- A jaw that clamps a cast iron block to a machine table's dovetail. One per machine attachment, 150 a year.
- Datum: the block's front plane, at table level. Depths run inwards.
- Dovetail flank to grip: it starts 19.6 mm deep at table level and leans towards the front at 60° as it rises, up to 8 mm high.
- Pocket in the block: 45 mm wide and 20 mm deep. Above it, a slot from height 39 to 55 mm is 24 mm deep; its floor and rear wall can carry the jaw's upper end.
- An M10 stud stands out at height 18 mm. Its nut is tightened to 25 Nm, about 12.5 kN.
- The stud must only be pulled, not bent.
- The jaw must not touch the table. Grinding dust all round.

The nut's pull has to become a wedge force under the flank. I give the jaw a sloping toe at the flank's 60° and a heel that hangs on the slot's floor and bears on its rear wall. The heel takes the toe's downward reaction, so none of it bends the stud.

By moments about the heel, the toe presses with about 9.1 kN inwards and 5.2 kN upwards. The weakest section is at the 11 mm stud hole: 33 mm of width, 12.5 mm thick. Bending there is (9.1 × 12.75 + 5.2 × 10.4) kN·mm over 859 mm³, about 200 MPa. Toughened 42CrMo4 carries that easily.

The profile is open from the side, so it is milled from flat bar. It is 44 mm wide and 46.5 mm high, with 7 mm radii in both inside corners. The underside stays 1.5 mm above the table. Blackening protects it.

CAD program (build123d, mm):

```python
"""Lower claw."""

from math import radians, tan
from build123d import *

CLEAR = {4: 4.5, 5: 5.5, 6: 6.6, 8: 9, 10: 11, 12: 13.5}
BLOCK_W = 110
DOVE_W, DOVE_H, DOVE_ANGLE = 80, 8, 60  # the grinder table's dovetail
DOVE_SLOPE = 1 / tan(radians(DOVE_ANGLE))
DOVE_NECK = DOVE_W / 2 - DOVE_H * DOVE_SLOPE
POCKET_DEPTH = 20
RELIEF_W = 16
RELIEF_Z = 47
HEEL_DEPTH = 24
LOWER_LEDGE = RELIEF_Z - RELIEF_W / 2
LOWER_STUD_Z = 18
CLAW_W, CLAW_LIFT = 44, 1.5
CLAW_T, CLAW_FILLET, TOE_LAND = 12.5, 7, 1
LOWER_CLAW_H, LOWER_CLAW_R = 48, 6
Y = Vector(0, 1, 0)
DOWN = (Align.CENTER, Align.CENTER, Align.MAX)


def holes(places, face, *steps):
    """Stepped holes, each step (diameter, depth), into the face that looks along `face`."""
    with Locations(*[Plane(place, z_dir=face) for place in places]):
        for d, depth in steps:
            Cylinder(d / 2, depth, align=DOWN, mode=Mode.SUBTRACT)


def near(sketch, *points):
    return [sketch.vertices().sort_by_distance((*point, 0))[0] for point in points]


def claw_section(height, radius, ledge):
    """The toe lies under the dovetail's flank; the heel hangs on the ledge, so that the stud is only pulled."""
    root = BLOCK_W / 2 - DOVE_NECK
    toe = root - (CLAW_LIFT + TOE_LAND) * DOVE_SLOPE
    throat = (CLAW_T, (root - CLAW_T) / DOVE_SLOPE), (CLAW_T, ledge)
    with BuildSketch(Plane.YZ) as section:
        Polygon((0, CLAW_LIFT), (toe, CLAW_LIFT), (toe, CLAW_LIFT + TOE_LAND), *throat,
                (HEEL_DEPTH, ledge), (HEEL_DEPTH, height), (0, height), align=None)
        fillet(near(section, *throat), CLAW_FILLET)
        fillet(near(section, (0, height)), radius)
    return section.sketch


height = LOWER_CLAW_H
radius = LOWER_CLAW_R
ledge = LOWER_LEDGE
stud_z = LOWER_STUD_Z

with BuildPart() as jaw:
    extrude(claw_section(height, radius, ledge), CLAW_W / 2, both=True)
    holes([(0, 0, stud_z)], -Y, (CLEAR[10], POCKET_DEPTH))

result = jaw.part
```
